- As a pool robot turns, its floating cable twists. With the plug pulled, the attendant holds a grip on the cable and spins the cable in it until the twist is gone. Two of these parts form the grip.
- Cable: 12 mm round, unbroken, with a plug already on its end, so the grip must close round it from the side.
- Datum: the cable's axis, where the two halves meet.
- A stop collar, 18 mm across and 13 mm long, is moulded on the cable. The grip must turn freely on it but not slide along the cable.
- Load: 50 N along the cable, its own weight when hung up.
- Held in a wet hand; lies in sun and chlorinated water.
- 6,000 a year. One tool should make both halves.

Sun and pool water suggest ASA. The half is a moulded shell 100 mm long and 12 mm deep, with walls of about 2.4 mm.

Two equal halves must match when one is turned over end for end, so whatever lies at one end has its partner at the other. At 30 mm to one side of the middle is a screw's sunk clearance hole, and at 30 mm to the other the hole in which a screw cuts its thread. Each half thus takes one screw and holds the other.

Three ribs cross the shell, at the middle and 15.6 mm to each side. The cable's collar sits between two of them, in a gap of 13.6 mm, so it turns with 0.6 mm of play and takes the 50 N. The outer ribs are symmetrical, so they line up in both halves.

The cable's channel is 12.6 mm wide, loose enough to spin in. Five blunt teeth along one edge and fine grooves on the face give a wet hand its hold.

The model, in build123d:

```python
"""Swivel half."""

from functools import cache
from math import radians, tan
from build123d import *

DRAFT = 1
FINE = 0.6
CUT = Mode.SUBTRACT
PILOT = {2.9: 2.3, 3.5: 2.8, 4.2: 3.35}  # holes that tapping screws form their thread in
CLEAR = {2.9: 3.3, 3.5: 4, 4.2: 4.8, 4: 4.5, 5: 5.5, 6: 6.6}
CABLE_D = 12
SWIVEL_BORE = CABLE_D + 0.6  # the cable turns in it


def lean(height, angle=DRAFT):
    return abs(height) * tan(radians(angle))


def outline(corners):
    """A flat outline through corners (x, y), rounded where a corner is (x, y, radius)."""
    with BuildSketch() as flat:
        Polygon(*[c[:2] for c in corners], align=None)
        for x, y, radius in (c for c in corners if len(c) > 2 and c[2]):
            fillet(flat.vertices().sort_by_distance((x, y, 0))[0], radius)
    return flat.sketch


def slab(x0, x1, y0, y1, radius=0):
    return outline([(x0, y0, radius), (x1, y0, radius), (x1, y1, radius), (x0, y1, radius)])


def prism(sketch, z0, z1, draft=0, on=Plane.XY):
    """A sketch drawn out from z0 to z1, which narrows by the draft on its way."""
    face, way = sketch.faces()[0], Vector(0, 0, abs(z1 - z0))
    solid = Solid.extrude_taper(face, way, draft) if draft else Solid.extrude(face, way)
    return on.location * Pos(0, 0, z0) * (solid if (z1 > z0) == (solid.center().Z > 0) else solid.mirror(Plane.XY))


def peg(at, d, z0, z1, draft=0, on=Plane.XY):
    """A round body, d across at z0, which narrows by the draft towards z1."""
    plane, height = Plane((*at, z0), z_dir=(0, 0, z1 - z0)), abs(z1 - z0)
    solid = Solid.make_cone(d / 2, d / 2 - lean(height, draft), height, plane) if draft else Solid.make_cylinder(d / 2, height, plane)
    return on.location * solid


def pilot(at, d, z0, z1, on=Plane.XY):
    """The moulded hole for a tapping screw of size d, with its mouth at z0."""
    return peg(at, PILOT[d], z0, z1, FINE, on)


RIGHT = Plane.YZ
O = (0, 0)
SWIVEL_SCREWS, SWIVEL_RIB = [(30, 13.5), (-30, 13.5)], 15.6


def swivel_outline(inset=0):
    teeth = [corner for x in range(40, -41, -20) for corner in ((x + 10, 20), (x, 31 - abs(x) / 10, 3))]
    with BuildSketch() as flat:
        add(outline([(-50, -13, 5), (50, -13, 5), *teeth, (-50, 20)]))
        if inset:
            offset(amount=-inset, kind=Kind.INTERSECTION)
    return flat.sketch


@cache
def make_swivel_half():
    """One half of the hand grip; x runs along the cable, whose collar lies between two ribs. With the plug out, the grip is held and the cable is spun in it until its twist is gone."""
    with BuildPart() as half:
        add(prism(swivel_outline(), 0, 12, 4))
        add(prism(swivel_outline(2.4), 0, 9.8, 4), mode=CUT)
        add([prism(slab(x - 1, x + 1, -11.5, 18), 10.5, 0, FINE) for x in (-SWIVEL_RIB, 0, SWIVEL_RIB)])
        add([peg(SWIVEL_SCREWS[0], 10.4, 10.5, 0, FINE), peg(SWIVEL_SCREWS[1], 7, 10.5, 0, FINE)])
        add([peg(SWIVEL_SCREWS[0], 6.2, 12, 2.5, FINE), peg(SWIVEL_SCREWS[0], CLEAR[2.9], 0, 3), pilot(SWIVEL_SCREWS[1], 2.9, 0, 9.8)], mode=CUT)
        add([prism(slab(x - 0.8, x + 0.8, -15, 6), 11.4, 13) for x in range(-44, 45, 4)], mode=CUT)
        add(peg(O, SWIVEL_BORE, -60, 60, on=RIGHT), mode=CUT)
    return half.part


result = make_swivel_half()
```
